Weather cover for a robot's pan-tilt drive, 5 a year. It turns with the drive.

Datum: pan axis, underside of the 3 mm floor plate that closes it; nose at -x.
- Floor screws M3 from below: (-73, 0), (73, ±35). A 3 mm foam seal lies on the plate, to be pressed to 2.
- Inside: motors to x = -76, a board to x = 76, a gear frame to y = -39, nothing above z = 66. Two uprights, 26 mm wide, from y = ±40 to ±48, reach z = 104.
- Tilt axis at z = 91: 10 mm pins enter the uprights from between, through 2 mm felt rings.
- Between the uprights a saddle swings, 73 mm wide, 17 mm radius below the axis.
- An 8 mm thick gear sector, 31 mm radius, dips in at y = 22. Its hood is screwed on with M3 at (±39, 22) and pulls with up to 141 N at one screw when the tilt hits its stop: 6 N m on a pad with a 19.5 mm lever press with 308 N, 226 N of it upward.
- Head cable: 9 mm grommet at (50, 0).

Hollow arms on a thin box can't be milled sensibly, and five a year pay for no mould. Printing in PA12 powder makes it in one piece; paint closes the surface.

The box is 162 x 86 mm with 2.5 mm walls, which leaves 2.5 mm beyond the motors. A 109 mm drum widens it where the uprights stand. The arms cover these up to z = 108, 1 mm from the saddle. The roof is at z = 72, 2 mm below its swing.

The lower edge hangs round the floor plate as a 1 mm skirt, so water drips off outside the seal. Above it a 3 mm ledge holds the foam. Collars on three screw bosses stop the plate when the foam is at 2 mm.

The sector enters through a 54 x 10 mm slot. Beams under the roof, 12 mm wide and 6 mm thick with it, take the hood's pull: 141 x 12 x 56 / 68 = 1390 N mm, 29 MPa beside the screw hole. Printed PA12 breaks at about 45 MPa, so they hold with a factor of 1.5.

CAD program (build123d, mm):

```python
"""Pan tilt housing. A gabled box, a drum and two hollow arms. The floor closes it from below, inside a skirt that sheds the water. z = 0 is the underside of the floor."""

from build123d import *

LOW = (Align.CENTER, Align.CENTER, Align.MIN)
HIGH = (Align.CENTER, Align.CENTER, Align.MAX)
SHEET = 3
TILT_Z = 480
HUB_Z = 381
SKIRT_H = 4
HUB_T = 4
HUB_UNDER = HUB_Z + SKIRT_H
BODY_Z = HUB_UNDER + HUB_T
BODY, BODY_EAVES, BODY_RIDGE, BODY_WALL, BODY_ROUND, DRUM_D = (162, 86, 72), 53, 66, 2.5, 2, 109
ARM_W, ARM_Y, ARM_Z, ARM_CHAMFER = 36, (37.5, 61), (42, 53, 108), 6
BOOT_AT = (50, 0)
BODY_SCREWS = [(-73, 0), (73, -35), (73, 35)]  # the front boss passes between the two gearmotors
BODY_SKIRT = 1
BODY_LEDGE = 3
BODY_BOSS = (13, 13, 10)
BODY_COLLAR_D = 7
CASE_SEAL_WIDTH = 3
CASE_FOAM_SET = 2
CAGE_AXIS = 18
UPRIGHT_Y = 40
SECTOR_Y = UPRIGHT_Y - CAGE_AXIS
PIN_D = 10
GEAR_HOOD_SCREWS = [(-39, 0), (39, 0)]
ROOF_SLOT = (54, 10)
ROOF_BEAM = (12, 68, 6)
FELT = 2


def outline(points, plane=Plane.XY, rounds=None):
    """A closed outline; rounds gives a radius for the corners, or for some of them by number."""
    with BuildSketch(plane) as sketch:
        with BuildLine():
            Polyline(*points, close=True)
        make_face()
        for k, radius in (rounds if isinstance(rounds, dict) else dict.fromkeys(range(len(points)), rounds) if rounds else {}).items():
            fillet(sketch.vertices().sort_by_distance((*points[k], 0))[0], radius)
    return sketch.sketch


ENDS = [Rot(0, 0, turn) for turn in (0, 180)]


def body_outline(inset):
    with BuildSketch() as plan:
        RectangleRounded(BODY[0] - 2 * inset, BODY[1] - 2 * inset, 1)
        Circle(DRUM_D / 2 - inset)
    return plan.sketch


def case_seal_outline():
    """A closed frame, with an eye round each screw."""
    with BuildSketch() as seal:
        add(body_outline(BODY_SKIRT))
        add(body_outline(BODY_SKIRT + CASE_SEAL_WIDTH), mode=Mode.SUBTRACT)
        with Locations(*BODY_SCREWS):
            Rectangle(*BODY_BOSS[:2])
            Circle(BODY_COLLAR_D / 2, mode=Mode.SUBTRACT)
    return seal.sketch


(length, width, high), (knee, elbow, top), ledge = BODY, ARM_Z, SHEET + CASE_FOAM_SET
with BuildPart() as housing:
    for t, low, mode in ((0, 0.5, Mode.ADD), (BODY_WALL, 0, Mode.SUBTRACT)):
        y, ridge, x, slant = width / 2 - t, BODY_RIDGE / 2 - 0.6 * t, ARM_W / 2 - t, ARM_CHAMFER - 0.4 * t
        gable, arm = [(y, low), (y, BODY_EAVES - 0.25 * t), (ridge, high - t)], [(x, knee - 10), (x, top - t - slant), (x - slant, top - t)]
        across = [(ARM_Y[0] + 0.8 * t, knee), (DRUM_D / 2 - 4 - t, knee + 0.4 * t), (ARM_Y[1] - t, elbow + 0.4 * t), (ARM_Y[1] - t, top), (ARM_Y[0] + 0.8 * t, top)]
        with BuildPart(mode=mode) as box:
            extrude(outline(gable + [(-a, b) for a, b in gable[::-1]], Plane.YZ), length / 2 - t, both=True)
            if not t:
                fillet([edge for edge in box.edges() if edge.center().Z > low + 1], BODY_ROUND)
        with Locations((0, 0, low)):
            Cylinder(DRUM_D / 2 - t, high - t - low, align=LOW, mode=mode)
        with BuildPart(mode=Mode.PRIVATE) as limb:
            extrude(outline(across, Plane.YZ), ARM_W, both=True)
            extrude(outline(arm + [(-a, b) for a, b in arm[::-1]], Plane.XZ), ARM_Y[1], both=True, mode=Mode.INTERSECT)
            if not t:
                fillet(limb.edges().group_by(Axis.Y)[-1], BODY_ROUND / 2)
        add([end * limb.part for end in ENDS], mode=mode)
    extrude(body_outline(BODY_SKIRT), ledge, mode=Mode.SUBTRACT)
    extrude(Pos(0, 0, ledge) * case_seal_outline(), BODY_LEDGE)  # the seal's ledge, and bosses whose collars limit its squeeze
    with Locations(*[(x, y, ledge) for x, y in BODY_SCREWS]):
        Box(*BODY_BOSS, align=LOW)
    with Locations(*[(x, y, SHEET) for x, y in BODY_SCREWS]):
        Cylinder(BODY_COLLAR_D / 2, CASE_FOAM_SET, align=LOW)
        Cylinder(4 / 2, 7, align=LOW, mode=Mode.SUBTRACT)
    with Locations(*[(x, 0, high - BODY_WALL) for x, _ in GEAR_HOOD_SCREWS]):  # beams that take the pull of the tilt stops
        Box(*ROOF_BEAM[:2], ROOF_BEAM[2] - BODY_WALL, align=HIGH)
    with BuildSketch(Plane.XZ):
        with Locations((0, TILT_Z - BODY_Z)):
            Circle(PIN_D / 2 + FELT)
    extrude(amount=UPRIGHT_Y, both=True, mode=Mode.SUBTRACT)
    with Locations((0, SECTOR_Y, high)):  # under the gear hood
        Box(*ROOF_SLOT, BODY_WALL, align=HIGH, mode=Mode.SUBTRACT)
        with Locations(*GEAR_HOOD_SCREWS):
            Hole(4 / 2, ROOF_BEAM[2])
    with Locations((*BOOT_AT, high)):
        Hole(9 / 2, BODY_WALL)
    with Locations((-length / 2, 0, 48)):
        Box(1, 53, 14, mode=Mode.SUBTRACT)

result = housing.part
```
